- Front cover of a slim cable tower on a driverless truck. It comes off for work on the cables and carries no load.
- Datum: the tower foot's top face and the tower's centre line.
- Two side plates, 4.8 mm thick, stand behind it. Their outer faces are 111 mm from the centre at the foot and 76 mm at the top.
- Their front edges are upright for the first 87 mm, then lean back by 2.7°.
- A head plate closes the tower 687 mm up.
- M6 threads in the side plates' lugs, at height and distance from the centre: 21 and 83, 391 and 64, 666 and 50 mm, on both sides.
- In plain view, indoors; 100 a year.

Seen from the front this is a tall trapezium with one slight crease. A single sheet of 1.9 mm DC01, laser cut and bent once by 2.7°, follows both parts of the side plates' edges. Cold-rolled sheet has the smooth surface that a visible painted panel needs.

The cover lies on the front edges and ends flush with the side plates' outer faces, so it needs no folded flanges. It stops 1 mm short of the foot and of the head plate. That keeps it from binding after painting. Laser cutting leaves its edges sharp, and hands meet them whenever the cover comes off. So the outline is ground by 0.4 mm at 45° on both faces before painting, which also helps the paint to cover the edges. The model leaves this edge break out.

Six holes of 6.6 mm take M6 screws from the front. The middle pair holds the long edges against the tower between foot and top. With the screws out, the whole front of the tower is open.

The model, in build123d:

```python
"""Tower cover, drawn in its place on the truck: z = 0 is the floor, and the tower foot's top face lies at TOWER_Z, 1139.35 up.
x = 0 is the tower's centre line, and the front faces -y."""

import math
from build123d import *

T2 = 1.9
T5 = 4.76
T6 = 6.35
CLEAR = {3: 3.4, 4: 4.5, 5: 5.5, 6: 6.6, 8: 9, 10: 11, 12: 13.5, 16: 17.5, 20: 22}  # clearance hole for each screw
CABINET_TOP = 1133
LUG_L = 44
TOWER_Z = CABINET_TOP + T6
TOWER_TOP = 1826
TOWER_FRONT = 95
TOWER_CREASE = 1226
TOWER_HALF, TOWER_TAPER, TOWER_LEAN = 111, 2.9, 2.7
TOWER_SCREWS_Z = (1160, 1530, 1805)
SIDE = Plane.YZ
CUT = Mode.SUBTRACT


def tan(degrees):
    return math.tan(math.radians(degrees))


def outline(plane, corners):
    """A sketch through corners (u, v) or (u, v, radius)."""
    with BuildSketch(plane) as sketch:
        Polygon(*(c[:2] for c in corners), align=None)
        for u, v, radius in (c for c in corners if len(c) > 2):
            fillet(sketch.vertices().sort_by_distance((u, v, 0))[0], radius)
    return sketch.sketch


def panel(plane, u0, u1, v0, v1, radius=0):
    """A rectangular sketch between two pairs of limits."""
    with BuildSketch(plane) as sketch:
        with Locations(((u0 + u1) / 2, (v0 + v1) / 2)):
            RectangleRounded(u1 - u0, v1 - v0, radius) if radius else Rectangle(u1 - u0, v1 - v0)
    return sketch.sketch


def fold(plane, path, t, radius):
    """Sheet folded along parallel lines. path runs along one face of its section in the plane, with the metal on its left;
    each point (u, v, near, far) also gives where the sheet's two edges lie along the plane's normal. radius is the inside one."""
    spots = [plane.from_local_coords(p[:2]) for p in path]
    runs, first = [], 0
    for k in range(1, len(path) - 1):
        before, after = spots[k] - spots[first], spots[k + 1] - spots[k]
        if min(before.length, after.length) > 1e-6 and before.get_angle(after) > 0.5:
            runs.append((first, k))
            first = k
    runs.append((first, len(path) - 1))
    ways = [(spots[b] - spots[a]).normalized() for a, b in runs]
    turns = [math.copysign(a.get_angle(b), a.cross(b).dot(plane.z_dir)) for a, b in zip(ways, ways[1:])]
    reach = [radius + t if turn > 0 else radius for turn in turns]
    setback = [0, *(r * tan(abs(turn) / 2) for r, turn in zip(reach, turns)), 0]
    for n, ((a, b), way) in enumerate(zip(runs, ways)):
        left, end = plane.z_dir.cross(way), (spots[b] - spots[a]).length - setback[n + 1]
        along = [min(max((spots[k] - spots[a]).dot(way), setback[n]), end) for k in range(a, b + 1)]
        rim = [*((s, p[2]) for s, p in zip(along, path[a:b + 1])), *reversed([(s, p[3]) for s, p in zip(along, path[a:b + 1])])]
        rim = [p for p, q in zip(rim, rim[1:] + rim[:1]) if math.dist(p, q) > 1e-6]
        extrude(outline(Plane(spots[a], x_dir=way, z_dir=-left), rim), t, dir=left)
        if n < len(turns):
            root, side = spots[a] + way * end, math.copysign(1, turns[n])
            edge = panel(Plane(root, x_dir=left, z_dir=way), 0, t, *path[b][2:])
            revolve(edge, Axis(root + left * side * reach[n], plane.z_dir * side), abs(turns[n]))


def tower_half(z):
    return TOWER_HALF - (z - TOWER_Z) * tan(TOWER_TAPER)


def tower_front(z):
    return TOWER_FRONT + max(z - TOWER_CREASE, 0) * tan(TOWER_LEAN)


def tower_screw(side, z):
    """A cover screw's place on the cover's inner face; its z points forward."""
    lean = TOWER_LEAN if z > TOWER_CREASE else 0
    return Pos(side * (tower_half(z) - T5 - LUG_L / 2 - 0.1), tower_front(z), z) * Rot(90 - lean, 0, 0) * Rot(0, 0, side * TOWER_TAPER)


# The outline's edges are ground by 0.4 at 45 degrees on both faces, before painting; the model leaves this out
with BuildPart() as p:
    fold(SIDE, [(tower_front(z), z, -tower_half(z), tower_half(z)) for z in (TOWER_Z + 1, TOWER_CREASE, TOWER_TOP - 1)], T2, 10)
    with Locations(*(tower_screw(s, z) for s in (1, -1) for z in TOWER_SCREWS_Z)):
        Cylinder(CLEAR[6] / 2, 10, mode=CUT)

result = p.part
```
